An air cylinder of 20 mm bore swings the tilting arm of a parts handler, and this part ties the cylinder's rear tang to a flat aluminium deck while letting it rock by about 1°. Measured from the pivot axis, the deck's face lies 25 mm below, the tang reaches 8 mm below, and the 26 mm cylinder body begins 12 mm above; the tang is 8 mm thick and 16 mm wide, with an 8.04 mm bore. At 0.5 MPa it takes 157 N downwards and 132 N upwards about 80 times an hour, in a dry factory, and four are needed a year.

The tang needs a fork with a pin held on both sides, standing on a foot that can be screwed down from above. At four a year I mill it in one piece from 6061-T6.

- **Fork:** the gap is 8.2 mm, which leaves 0.1 mm on each side of the tang. The ears are 3.9 mm thick and 20 mm wide. They end 9 mm above the axis, 3 mm short of the cylinder body.
- **Pin:** both ears are reamed to 7.98 mm in one pass, so an 8 mm dowel presses in and the tang turns on it. The pressure is 157 / (2 x 3.9 x 8) = 2.5 MPa.
- **Foot:** 50 x 16 x 8 mm, with two M5 clearance holes 36 mm apart, outside the ears, where a key reaches them before the cylinder goes in. Its top lies 9 mm under the tang, so the tang swings free.

The 7.98 mm bore runs through both ears on the pivot axis, and two 5.5 mm holes run down through the foot, 18 mm to either side of that axis and midway across the 16 mm width. Without these holes the part could be neither pinned nor screwed down, and nothing would hold the tang against the 132 N upwards.

The part in OpenSCAD (millimetres):

```openscad
// Ram foot, with its pin bore and screw holes. The origin lies on the pivot axis, midway between the ears; z is up.

$fn = 96;
eps = 0.01;

BOTH = [-1, 1];
BEAM = 60;
TOP_Z = 770;
DECK_T = 20;
DECK_Z = TOP_Z + BEAM + DECK_T;
RAISED_Z = 1100;
TILT = 45;
CRANK_R = 60;
TANG_T = 8;
CRANK_PIN = [-CRANK_R * cos(TILT / 2), -CRANK_R * sin(TILT / 2)];
RAM_L = 202;
RAM_FOOT_Z = CRANK_PIN[1] - RAM_L;
PIN_BORE = 7.98;  // reamed; an 8 mm dowel presses in
SCREW_HOLE = 5.5;  // clearance for M5
SCREW_X = 18;

high = RAISED_Z + RAM_FOOT_Z - DECK_Z;

module foot() {
    translate([-25, -TANG_T, -high])
        cube([50, 2 * TANG_T, 8]);
}

module ear() {
    inner = TANG_T / 2 + 0.1;
    translate([-10, inner, 8 - high - eps])
        cube([20, TANG_T - inner, 9 - (8 - high) + eps]);
}

difference() {
    union() {
        foot();
        for (m = [0, 1])
            mirror([0, m, 0])
                ear();
    }

    // through both ears
    rotate([90, 0, 0])
        cylinder(d = PIN_BORE, h = 2 * TANG_T + 1, center = true);

    // down through the foot
    for (side = BOTH)
        translate([side * SCREW_X, 0, 4 - high])
            cylinder(d = SCREW_HOLE, h = 9, center = true);
}
```
